A drone's plug-in wing is soft foam and needs a hard root end. Design that end piece for the left wing. x runs outboard, y aft from the leading edge, z up.

- Joint face against the fuselage: x = 110.
- Wing section here: leading edge y 0, z 190; trailing edge y 285, z 180; 12 % thick, 3 % camber.
- Two spar sleeves pass through and carry the wing's bending: 14 mm at y 70, z 194.5; 12 mm at y 198, z 189.5.
- A plug of 34 x 11 mm is held at y 135, z 194.
- A lock housing 15 mm wide and 13 mm long sits behind the face. Its 5 mm pin enters at y 40, z 195. Its 8 mm button rises through the top at x 119.75, y 40.
- The fuselage fitting has a moulding scar at y 98, z 194, and a dimple 7 mm wide and 0.4 mm deep at y 172, z 192 for this part's own scar.
- Spanwise pull: 64 N, the aircraft held by one wing.
- Moulding tools have no sliding cores.
- 400 a year.

I make it a thin cap: a 2 mm rib on the joint face, and a 1.7 mm skirt that wraps the wing's nose out to x = 138. The skirt stops at y = 237 and is open behind. Bending stays in the sleeves, so the cap only has to locate things, protect the foam edge and take the lock's pull. That pull presses the lock housing against the back of the rib, so the glue there is not peeled.

Glass-filled nylon keeps such thin walls stiff, and injection moulding repeats the hole positions that the joint depends on. The skirt opens by 1 degree toward the wing, so the core pulls straight out. All the rib's openings lie along that pull: 14.2 and 12.2 mm for the sleeves, 34.2 x 11.2 mm for the plug, 5.4 mm for the pin. The button's hole lies across it and is drilled afterwards at 8.5 mm.

A dimple 7 mm wide and 0.4 mm deep clears the fitting's scar. The cap's own gate goes on the joint face at y 172, z 192, where the fitting's dimple clears what it leaves, so the two faces close fully.

CAD program (CadQuery, mm):

```python
"""Wing cuff left."""

import math
import cadquery as cq

GLUE = 0.1
TRAILING_EDGE = 3.2
WING = (110, 0, 285, 190, 180, 12)
CAMBER = 3
ROOT_X = 110
CUFF_X = 138
CUFF_END = 237
SKIRT, RIB, SKIRT_DRAFT = 1.7, 2, 1
WING_GATES = [(98, 194), (172, 192)]
SPARS = [(70, 194.5, 12), (198, 189.5, 10)]
SLEEVE_WALL = 1
WING_PLUG = (135, 194, 34, 11)
WING_LOCK = (ROOT_X + RIB, 40, 195)
PIN_D = 5
PLATE_X = 7.75
BUTTON_HOLE = 8.5


def barrel(d, length, y, z):
    """A cylinder along the span, centred on the root."""
    return cq.Workplane("YZ", origin=(ROOT_X, y, z)).circle(d / 2).extrude(length / 2, both=True)


def aerofoil(x, lead, trail, z_lead, z_trail, thick, camber=0, grow=0, end=None):
    """A NACA four-digit section with a blunt trailing edge, grown all round by grow and cut off at y = end."""
    chord, count = trail - lead, 14
    last = (end - lead) / chord if end else 1

    def spot(t):
        u = last * (1 - math.cos(t * math.pi / 2))
        half = thick * chord / 20 * (0.2969 * u**0.5 - 0.126 * u - 0.3516 * u**2 + 0.2843 * u**3 - 0.1036 * u**4) + u * TRAILING_EDGE / 2
        mean = camber * chord / 100 * (1 - ((u - 0.4) / (0.4 if u < 0.4 else 0.6)) ** 2)
        return cq.Vector(x, lead + u * chord, z_lead + u * (z_trail - z_lead) + mean - math.copysign(half, t))

    points = []
    for k in range(-count, count + 1):
        along = (spot(k / count + 0.001) - spot(k / count - 0.001)).normalized()
        points.append(spot(k / count) + (cq.Vector(0, along.z, -along.y) + along * int(k / count)) * grow)
    return cq.Wire.assembleEdges([
        cq.Edge.makeSpline(points, parameters=list(range(len(points)))),
        cq.Edge.makeLine(points[-1], points[0]),
    ])


def stub(x0, x1, grow, end=None):
    """The root section of the wing, grown by grow at x0 and opening with draft toward x1."""
    flare = abs(x1 - x0) * math.tan(math.radians(SKIRT_DRAFT))
    sections = [aerofoil(x0, *WING[1:], CAMBER, grow, end), aerofoil(x1, *WING[1:], CAMBER, grow + flare, end)]
    return cq.Workplane(obj=cq.Solid.makeLoft(sections, True))


def rib_holes(piece):
    """What passes a root rib: spar sleeves, connector and lock pin."""
    for y, z, d in SPARS:
        piece = piece.cut(barrel(d + 2 * (SLEEVE_WALL + GLUE), 80, y, z))
    y, z, width, height = WING_PLUG
    plug = cq.Workplane("XY", origin=(ROOT_X, y, z)).box(8, width + 2 * GLUE, height + 2 * GLUE)
    return (
        piece.cut(plug)
        .cut(barrel(PIN_D + 0.4, 6, *WING_LOCK[1:]))
        .cut(barrel(7, 0.8, *WING_GATES[0]))
    )


def make_wing_cuff_left():
    """A root rib with a skirt that wraps the panel's nose and is open at the back."""
    piece = stub(ROOT_X, CUFF_X, SKIRT + GLUE, CUFF_END).cut(stub(ROOT_X + RIB, CUFF_X + 1, GLUE))
    x, y, z = WING_LOCK
    button = cq.Workplane("XY", origin=(x + PLATE_X, y, z)).circle(BUTTON_HOLE / 2).extrude(30)
    return rib_holes(piece).cut(button)


result = make_wing_cuff_left()
```
